This is the middle shell of a small sealed servo motor. It joins two end castings, holds the stator and carries its heat away. Sizes are in mm, from the shell's front face.

- Length between the end castings: 72.
- Front casting: 60 spigot, 5 long. Rear casting: 64 spigot, 5 long. Both carry O-rings.
- Stator pack: steel, ground to 64.12, from 24.25 to 65.2. A notch 3.2 wide, its floor 30 from the axis, faces the lower right corner.
- A winding ring 61.4 across and 1.2 thick lies in front of the pack.
- Four M3 tie screws run the full length at (−31.5, 16.5) and its quarter turns.
- M5 mounting screws, heads 8.5 across, sit at the corners 37.5 from the axis. The heads need 15 behind the front face, and a 4 mm hex key must pass along the shell to them.
- Stator torque 6.6 N·m at peak, gripped up to 140 °C; an estimated 90 W of heat at top speed.
- Room: 80 square.
- 2,500 a year.

The section is constant apart from the bores and the front corners, so I extrude it in 6063-T6, which also conducts heat well. The tie screw holes, 3.7 mm, come with the profile and need no deep drilling.

The outside is 71 mm square. Its corner reliefs lie 35 mm from the axis, where a 4 mm key at 37.5 mm just passes. For the screw heads they are milled to 32.5 mm over the first 18 mm, then run out at 30° before the stator seat starts.

The rear bore is 64 mm for both pack and spigot. The pack is 0.12 mm larger and goes in with the body hot. It stops on a shoulder at 24.25 mm, and a 62 mm step, 1.5 mm deep, takes the winding ring. Beyond that the bore is 59 mm, opened to 60 mm for the front spigot.

Two M3 holes, 34 and 55 mm from the front, take set screws whose tips stand in the pack's notch, as a second hold on the torque. The holes go through the sealed wall, so the screws are fitted with thread sealant.

The model, in CadQuery:

```python
"""Body A, with z = 0 at its front face and z to the rear; seen from the rear, x is right and y up.

In the sizes, stack_end, relief_end and body_end count from the motor's mounting face, 8 mm ahead of the body.
"""

import math
import cadquery as cq

# Mounting face and shaft end, to IEC 60072
square = 71
flange = 8
# Body, rear housing and cover
diagonal = 35  # from the axis to the floor of a corner relief
cove_flat = 3.6
cove_r = 5
edge_r = 1.5
relief = 2.5  # deeper behind the flange, for the mounting bolts
relief_end = 26
body_end = 80
tie_at = (-31.5, 16.5)
# Stator
sheet = 0.35
sheets = 117  # in the stator and in the rotor
stator_d = 64
stack_end = 73.2
key_screw = (3, 5)
former_base = 1.2

CLEARANCE = 3.4
LEAD_IN = 0.6
SPIGOT = 5
COVE_LEAN = 1.2
RELIEF_SLOPE = 30
KEY_ANGLE = -45
STACK_SHOULDER = 1

half = square / 2
body_length = body_end - flange
front_seat_r = (stator_d - 4) / 2
bore_r = (stator_d - 5) / 2
stator_r = stator_d / 2
tie_void = CLEARANCE + 0.3
stack = round(sheet * sheets, 2)
stack_z = round(stack_end - stack, 2)
key_z = [round(stack_z + stack * k / 4) for k in (1, 3)]
step_r, step = stator_r - STACK_SHOULDER, former_base + 0.3


def polar(r, angle):
    return r * math.cos(math.radians(angle)), r * math.sin(math.radians(angle))


def pinwheel(x, y):
    return [(x, y), (-y, x), (-x, -y), (y, -x)]


def cove(depth):
    """One corner relief, cut deeper by depth and run out into the air."""
    wall = math.atan(COVE_LEAN / (half - (diagonal + cove_flat / 2) / math.sqrt(2)))
    flat = cove_flat + 2 * depth * math.tan((math.pi / 4 - wall) / 2)
    far, near = ((diagonal - depth + way * flat / 2) / math.sqrt(2) for way in (1, -1))
    out = half + 12
    edge = near - (out - far) * math.tan(wall)
    points = [(out, out), (edge, out), (near, far), (far, near), (out, edge), (out, out)]
    return cq.Sketch().polygon(points).vertices("<XY").fillet(cove_r + depth).reset()


def cut_corners(body, tool):
    for k in range(4):
        body = body.cut(tool.rotate((0, 0, 0), (0, 0, 1), 90 * k))
    return body


# Outline
body = cq.Workplane("XY").rect(square, square).extrude(body_length)
body = cut_corners(body, cq.Workplane("XY").placeSketch(cove(0)).extrude(body_length))
body = body.edges("|Z and (<X or >X or <Y or >Y)").fillet(edge_r)

# The stack stops on a shoulder; the step beyond it takes the rim of the front coil former.
shoulder = stack_z - flange
bore = (
    cq.Workplane("XZ")
    .polyline(
        [
            (0, 0),
            (front_seat_r + LEAD_IN, 0),
            (front_seat_r, LEAD_IN),
            (front_seat_r, SPIGOT + 1),
            (bore_r, SPIGOT + 1),
            (bore_r, shoulder - step),
            (step_r, shoulder - step),
            (step_r, shoulder),
            (stator_r, shoulder),
            (stator_r, body_length - LEAD_IN),
            (stator_r + LEAD_IN, body_length),
            (0, body_length),
        ]
    )
    .close()
    .revolve(360, (0, 0), (0, 1))
)
ties = cq.Workplane("XY").pushPoints(pinwheel(*tie_at)).circle(tie_void / 2).extrude(body_length)
body = body.cut(bore).cut(ties)

# Corner reliefs behind the flange
relief_z, run_out = relief_end - flange, (relief + 1) / math.tan(math.radians(RELIEF_SLOPE))
body = cut_corners(body, cq.Workplane("XY").placeSketch(cove(relief)).extrude(relief_z))
slope = (
    cq.Workplane("XY")
    .placeSketch(
        cove(relief).moved(cq.Location(cq.Vector(0, 0, relief_z))),
        cove(-1).moved(cq.Location(cq.Vector(0, 0, relief_z + run_out))),
    )
    .loft(ruled=True)
)
body = cut_corners(body, slope)

# On the floor of the lower right corner relief.
key_plane = cq.Plane(
    origin=(*polar(diagonal, KEY_ANGLE), 0),
    xDir=(0, 0, 1),
    normal=(*polar(1, KEY_ANGLE), 0),
)
keys = (
    cq.Workplane(key_plane)
    .pushPoints([(z - flange, 0) for z in key_z])
    .circle(key_screw[0] / 2)
    .extrude(key_screw[1], both=True)
)
result = body.cut(keys)
```
